This part closes a measuring machine's tower and carries two rope sheaves on a bar below it, a downward load of 142 N; 150 a year, in a workshop. From the tower's centreline and the rear wall's inner face, forward positive, M6 threads stand at (-68 and -83, 13.5 and 215.5) in a column, (36, 14.5) in a stay and (75, 103.5 and 203.5) in two rods, and the sheave bar has M5 threads at (37.6, 189.9) and (3.8, 262.4). The side walls are 197 mm apart inside, narrowing to 194 mm ahead of 298 mm, the front wall is flat at 353 mm and slants back at both corners, all walls are screwed on 4 mm below the top, at 46.5, 166.5 and 308.5 mm on each side and 25 mm to either side of the centreline at the rear, and the sheaves' rims come to 1 mm under the part, to keep the ropes in.

One plate can tie column, stay and rods together, hold the sheaves and shape the thin walls. It is laser-cut from 8 mm 6061-T6, then drilled in a jig and powder-coated white.

The front sheave hangs about 108 mm from the nearest column screws. Its 71 N gives 7.7 N·m, or 7 MPa over a strip 100 mm wide, so strength is no issue. The thickness serves the edges: M4 threads in their middle keep 2 mm of metal on each side.

The outline touches the side and rear walls, where screws pull them in. It steps in by 1.5 mm each side toward the front, and stays 0.5 mm clear of the front wall, which can then be fitted last.

Holes of 6.6 mm serve the supports, and two of 5.5 mm the sheave bar. The flat underside also keeps the ropes in their grooves.

The model, in build123d:

```python
"""Tower top. Seen from the front, x runs to the right from the tower's centreline; y runs rearward, with the rear wall's inner face at y = 266.5; the underside is z = 0."""

import math
from build123d import *

SHEET = 1.5  # all covers; the inner bend radius is one thickness
SLIP = 1.5  # a third of it is left free at the front wall; the plate bears on the side and rear walls
RAIL_15 = dict(w=15, h=15, waist=11, screw=4, sink=5.3, top=28, gap=4.3, wide=34, long=61.4, steel=39.4, along=26, across=26, deep=5)
BEAM_FRONT = 70
CARRIAGE_BACK = BEAM_FRONT - RAIL_15["top"]
DECK_X = 135
SIDE_T = 8
HOOD_X = DECK_X + SIDE_T + SHEET
FACE_X, FACE_Y, FACET_Y = 50, -88, -26  # flat front, and where the facets meet the hood's sides
FACET_SLOPE = (FACET_Y - FACE_Y) / (HOOD_X - FACE_X)
TOWER_X, TOWER_BACK, TOWER_TOP, TOWER_TOP_T = 100, 268, 2266, 8
TOWER_SCREW_Y = (-42, 100, 220)
TOWER_BACK_SCREW_X = 25
COLUMN_FACE = -49
COLUMN_Y = (CARRIAGE_BACK + 1, 261)
COLUMN_DEEP = 42
COLUMN_PORTS = [(COLUMN_FACE - x, y) for x in (19, COLUMN_DEEP - 8) for y in (COLUMN_Y[0] + 8, COLUMN_Y[1] - 8)]
STAY_AT = (36, 252)
RAM_Y = -48
WEIGHT_AT = (75, 113, 1655)
WEIGHT_ROD_Y = 50
SHEAVE_BAR, SHEAVE_BAR_FACE, SHEAVE_BAR_SCREW = (148, 15, 45), 11, 40
ROPE_SPAN = math.hypot(WEIGHT_AT[0], WEIGHT_AT[1] - RAM_Y)
ROPE_FRAME = Location(Plane((0, RAM_Y, 0), (WEIGHT_AT[0], WEIGHT_AT[1] - RAM_Y, 0), (0, 0, 1)))  # x runs from the ram to the weight
THREADS = {3: (0.5, 3.4, 6.5), 4: (0.7, 4.5, 8), 5: (0.8, 5.5, 10), 6: (1, 6.6, 11), 8: (1.25, 9, 15), 10: (1.5, 11, 18), 16: (2, 17.5, 26), 20: (2.5, 22, 33)}
FACES = {"+z": (0, 0, 0), "-z": (180, 0, 0), "+x": (0, 90, 0), "-x": (0, -90, 0), "+y": (-90, 0, 0), "-y": (90, 0, 0)}
DOWN = (Align.CENTER, Align.CENTER, Align.MAX)
CUT = Mode.SUBTRACT


def both(size, middle=0):
    return (middle - size, middle + size)


def grid(first, second):
    return [(a, b) for a in first for b in second]


def on(face, level, spots):
    """Seats on a flat face, each with its z pointing out of the material; spots give the other two coordinates in the order x, y, z."""
    k = "xyz".index(face[1])
    return [Location((*spot[:k], level, *spot[k:]), FACES[face]) for spot in spots]


def point(frame, x=0, y=0, z=0):
    return tuple((frame * Pos(x, y, z)).position)


def rod_spots():
    return grid([WEIGHT_AT[0]], both(WEIGHT_ROD_Y, WEIGHT_AT[1]))


def facet_y(x):
    return FACE_Y + FACET_SLOPE * (abs(x) - FACE_X)


def drill(seats, d, depth):
    with Locations(*seats):
        Cylinder(d / 2, depth, align=DOWN, mode=CUT)


def clear(seats, thread, depth, sink=0):
    drill(seats, THREADS[thread][1], depth)
    if sink:
        drill(seats, THREADS[thread][2], sink)


def tap(seats, thread, depth, blind=False):
    drill(seats, thread, depth)
    if blind:
        drill(seats, round(thread - THREADS[thread][0] + 0.01, 1), depth + 3 * THREADS[thread][0])


def outline(points):
    """A polygon; a third number rounds that corner."""
    with BuildSketch() as shape:
        Polygon(*(p[:2] for p in points), align=None)
        for x, y, radius in (p for p in points if len(p) == 3):
            fillet(shape.vertices().sort_by_distance((x, y, 0))[0], radius)
    return shape.sketch


def prism(shape, axis, span, mode=Mode.ADD):
    """A sketch in the other two coordinates, in the order x, y, z, drawn along the axis."""
    plane = {"x": Plane.YZ.offset(span[0]), "y": Plane.XZ.offset(-span[0]), "z": Plane.XY.offset(span[0])}[axis]
    extrude(plane * shape, amount=span[1] - span[0], dir=[float(axis == a) for a in "xyz"], mode=mode)


SHEAVE_BAR_AT = ROPE_FRAME * Pos(ROPE_SPAN / 2, SHEAVE_BAR_FACE + SHEAVE_BAR[1] / 2, TOWER_TOP - TOWER_TOP_T)
SHEAVE_BAR_SCREWS = [point(SHEAVE_BAR_AT, x)[:2] for x in both(SHEAVE_BAR_SCREW)]

play = SLIP / 3
inner, inset, step = TOWER_X - SHEET, (SHEET + play) * math.hypot(1, FACET_SLOPE), TOWER_SCREW_Y[0] + 11
half = [(FACE_X - 0.6, FACE_Y + SHEET + play, 3), (inner - SHEET, facet_y(inner - SHEET) + inset, 3), (inner - SHEET, step), (inner, step), (inner, TOWER_BACK - SHEET, 3)]
middle = TOWER_TOP_T / 2
with BuildPart() as top:
    prism(outline(half + [(-x, *rest) for x, *rest in half[::-1]]), "z", (0, TOWER_TOP_T))
    for face, side in (("-x", -1), ("+x", 1)):
        tap(on(face, side * (inner - SHEET), [(TOWER_SCREW_Y[0], middle)]) + on(face, side * inner, grid(TOWER_SCREW_Y[1:], [middle])), 4, 10, blind=True)
    tap(on("+y", TOWER_BACK - SHEET, grid(both(TOWER_BACK_SCREW_X), [middle])), 4, 10, blind=True)
    clear(on("+z", TOWER_TOP_T, COLUMN_PORTS + [STAY_AT] + rod_spots()), 6, TOWER_TOP_T)
    clear(on("+z", TOWER_TOP_T, SHEAVE_BAR_SCREWS), 5, TOWER_TOP_T)

result = top.part
```
